A toggle latch on the front of a steel tool box needs a fixed part that carries its lever and takes a padlock. Measure from the lever pin's axis, 10 mm in front of the wall. The pin is 2.5 mm thick. The lever is a channel, 18 mm inside and 20 mm outside, that reaches 48.5 mm below the pin; its two cheeks need a stop 28 mm down, 1.3 mm off the wall. At the pin the lever's face lies 14 mm off the wall inside; from 2 mm below the pin upward this face is only 14 mm wide, and it swings in toward the wall as the lever opens. Its tail has a window 8.5 mm wide and 12.5 mm long, centred 32.5 mm down, where its face stands 4.9 mm off the wall; a 4 mm shackle must pass crosswise in front of that face and keep the lever shut. Wire ends 2.5 mm thick turn in the lever 13.5 mm down and 7 mm off the wall, and reach inward to 5.5 mm from the middle. The wall is 0.8 mm steel, flat only from 7.2 to 45.5 mm below the pin; above that it steps out by 1.2 mm. The lever pulls up with at most 160 N. Quantity: 100,000 a year.

Plate, ears and padlock eye come from one 1.2 mm strip of DC01 in a progressive die, which suits the quantity. The plate begins 7.2 mm below the pin, on the flat of the wall, and is spot welded there.

The ears measure 17.2 mm over their outsides, 0.4 mm from each cheek. Their 3.1 mm holes leave room for paint and sit 0.3 mm low, because the pull takes the pin to the top of the hole. From 12 mm below the pin the ears are cut down to 5 mm off the wall, 0.75 mm clear of the loop's wire.

Beneath the cheeks the plate is 20 mm wide, so that both land on it; its 1.2 mm leave 0.1 mm for paint. The eye is a 6 mm wide tongue bent up through the window, and it leaves 5 x 5 mm for the shackle. Its free end stops 0.4 mm above the plate. That saves a weld, but a bar could pry it open.

CAD program (FreeCAD, mm):

```python
"""Latch base. A plate with two ears for the lever pin, and a tongue that is bent into the padlock eye.

The origin lies on the wall, level with the lever pin's axis; y runs upward, z ("out") away from the wall.
"""

import math

import FreeCAD as App
import Part
from FreeCAD import Vector

STRIP, LEVER_T = 1.2, 1.0  # thickness of this part; of the lever
PLAY, END_PLAY = 0.6, 0.4  # of a painted pivot: on its diameter, and at each end
PIN_D = 2.5
PIN_OUT = 10
SLACK = PLAY / 2  # the pull takes each pin to one side of its hole
LEVER_W = 20
TAIL_OUT = 4
RIDGE_H = 0.9
EYE_Y, EYE_W, EYE_GAP = -32.5, 6, 5  # takes a padlock's shackle of 4 mm
BASE_W, BASE_TOP, BASE_END, FOOT_W = LEVER_W - 2 * LEVER_T - 2 * END_PLAY, -7.2, -45, 17
EAR_BEND, EAR_ROOT, EAR_LOW = 2, -23, 5  # the ears' outer bend radius, lower end and height there
EAR_X = BASE_W / 2 - EAR_BEND
BASE_EDGE = [(EYE_W / 2 + STRIP, BASE_END, 1), (FOOT_W / 2, BASE_END, 1), (FOOT_W / 2, EYE_Y - 3, 2), (LEVER_W / 2, EYE_Y, 2),
             (LEVER_W / 2, EAR_ROOT - 2, 1), (EAR_X - STRIP, EAR_ROOT - 2, 0.5), (EAR_X - STRIP, EAR_ROOT, 0.5)]  # x, y, radius
EAR_EDGE = [(EAR_ROOT, EAR_LOW, 1), (-10.7, EAR_LOW, 1.5), (-10, 10, 2), (-3, 13.2, 3), (3, 13.2, 3), (3, 8, 3),
            (-2, 2.5, 2), (BASE_TOP, 2.5, 0.3)]  # y, out, radius
X, Y, Z = Vector(1, 0, 0), Vector(0, 1, 0), Vector(0, 0, 1)


def rounded(corners, across, up):
    """A face from corners (x, y, radius), with x along the vector across and y along up."""
    points = [across * x + up * y for x, y, _ in corners]
    edges, ends = [], []
    for i, (_, _, radius) in enumerate(corners):
        point = points[i]
        start = end = point
        if radius:
            back = (points[i - 1] - point).normalize()
            ahead = (points[(i + 1) % len(points)] - point).normalize()
            half = back.getAngle(ahead) / 2
            start = point + back * (radius / math.tan(half))
            end = point + ahead * (radius / math.tan(half))
            middle = point + (back + ahead).normalize() * (radius / math.sin(half) - radius)
            edges.append(Part.Arc(start, middle, end).toShape())
        ends.append((start, end))
    for (_, end), (start, _) in zip(ends, ends[1:] + ends[:1]):
        edges.append(Part.LineSegment(end, start).toShape())
    return Part.Face(Part.Wire(Part.sortEdges(edges)[0]))


def eye_section():
    """The section of the bent tongue, (y, out)."""
    low, high = EYE_Y - EYE_GAP / 2, EYE_Y + EYE_GAP / 2  # inner faces of the eye
    out = TAIL_OUT + RIDGE_H + EYE_GAP
    end = STRIP + END_PLAY
    return rounded([
        (EYE_Y, 0, 0), (low - STRIP, 0, 2 * STRIP), (low - STRIP, out + STRIP, 2 * STRIP),
        (high + STRIP, out + STRIP, 2 * STRIP), (high + STRIP, end, 0),
        (high, end, 0), (high, out, STRIP), (low, out, STRIP), (low, STRIP, STRIP), (EYE_Y, STRIP, 0),
    ], Y, Z)


def channel_section():
    """The section of the plate with the bends to its ears, (x, out)."""
    x, top = BASE_W / 2, EAR_BEND + 0.1
    inner = EAR_BEND - STRIP
    return rounded([
        (-x, top, 0), (-x, 0, EAR_BEND), (x, 0, EAR_BEND), (x, top, 0),
        (x - STRIP, top, 0), (x - STRIP, STRIP, inner), (STRIP - x, STRIP, inner), (STRIP - x, top, 0),
    ], X, Z)


right = [(EYE_W / 2 + STRIP, EYE_Y, 0), *BASE_EDGE, (EAR_X, EAR_ROOT, 0), (EAR_X, BASE_TOP, 0)]
left = [(-x, y, radius) for x, y, radius in reversed(right)]
plate = rounded(right + left, X, Y).extrude(Z * STRIP)
eye = eye_section().translated(X * (-EYE_W / 2)).extrude(X * EYE_W)
channel = channel_section().translated(Y * BASE_TOP).extrude(Y * (EAR_ROOT - BASE_TOP))

ear_in = BASE_W / 2 - STRIP
ear = rounded([(BASE_TOP, EAR_BEND, 0), *EAR_EDGE[::-1], (EAR_ROOT, EAR_BEND, 0)], Y, Z)
ear = ear.translated(X * ear_in).extrude(X * STRIP)
ear = ear.cut(Part.makeCylinder((PIN_D + PLAY) / 2, STRIP, Vector(ear_in, -SLACK, PIN_OUT), X))

result = plate.multiFuse([eye, channel, ear, ear.mirror(Vector(0, 0, 0), X)]).removeSplitter()
Part.show(result)
```
